When a hand pump draws liquid from a reagent bottle, air has to follow at up to 33 ml/s, yet little solvent vapour should escape between doses. The air inlet screws sideways into an M8 x 1 hole in the pump's valve block, threaded from 25.5 to 18 mm from the pump's axis, and reaches it through an 8.4 mm hole in a housing, round about the same axis, whose outer face lies 27.9 mm out. Staff remove it with a screwdriver for cleaning; it sees acid and solvent vapour and steam at 121 °C, and 8,000 are made a year.

A small hollow screw admits the air and covers the housing's hole. The opening is 2 mm across. At 33 ml/s the air moves at 33,000 / 3.14 = 10,500 mm/s, or 10.5 m/s, and its dynamic pressure is 0.5 × 1.2 × 10.5² = 66 Pa, under 1 mbar. A larger hole would gain little for the pump and let more vapour out.

Only about 2 mm of the length is that narrow. The rest of the shank is cored to 4 mm, which leaves its wall no thicker than 2 mm, so it cools evenly.

The shank is 9 mm long and ends 18.9 mm from the axis, short of the thread's end, so the 11 mm head seats on the housing first. The head is flat and the housing round, so it stands about 0.6 mm off at its sides; the thread, not the head, closes the block's hole around the shank. About 6.6 mm of thread engages. A slot 1.5 mm wide and 8 mm long takes the screwdriver.

Polypropylene stands the vapours and the steam, and injection moulding forms thread, slot and hole together.

CAD program (CadQuery, mm):

```python
"""Vent cap. Its origin lies under the head, 27.9 mm from the pump's axis, and +Z points outward."""

import cadquery as cq

BORE_D = 4
VENT_D = 8
VENT_HEAD_D, VENT_HEAD_H, VENT_L, VENT_HOLE, COIN_W = 11, 3, 9, 2, 1.5


def cone(d, start, end, d_end):
    """A cone along Z."""
    return (
        cq.Workplane("XZ")
        .polyline([(0, start), (d / 2, start), (d_end / 2, end), (0, end)])
        .close()
        .revolve(360, (0, 0), (0, 1))
    )


cap = cone(VENT_HEAD_D, 0, VENT_HEAD_H, VENT_HEAD_D - 0.4)
cap = cap.faces(">Z").edges().fillet(0.8)
cap = cap.union(cq.Workplane("XY").circle(VENT_D / 2).extrude(-VENT_L))

vent = (
    cq.Workplane("XY", origin=(0, 0, -VENT_L))
    .circle(VENT_HOLE / 2)
    .extrude(VENT_L + VENT_HEAD_H)
)
bore = cone(BORE_D + 0.2, -VENT_L, -0.5, BORE_D)
coin_slot = (
    cq.Workplane("XY", origin=(0, 0, VENT_HEAD_H / 2))
    .rect(COIN_W, VENT_D)
    .extrude(VENT_HEAD_H)
)

result = cap.cut(vent).cut(bore).cut(coin_slot)
```
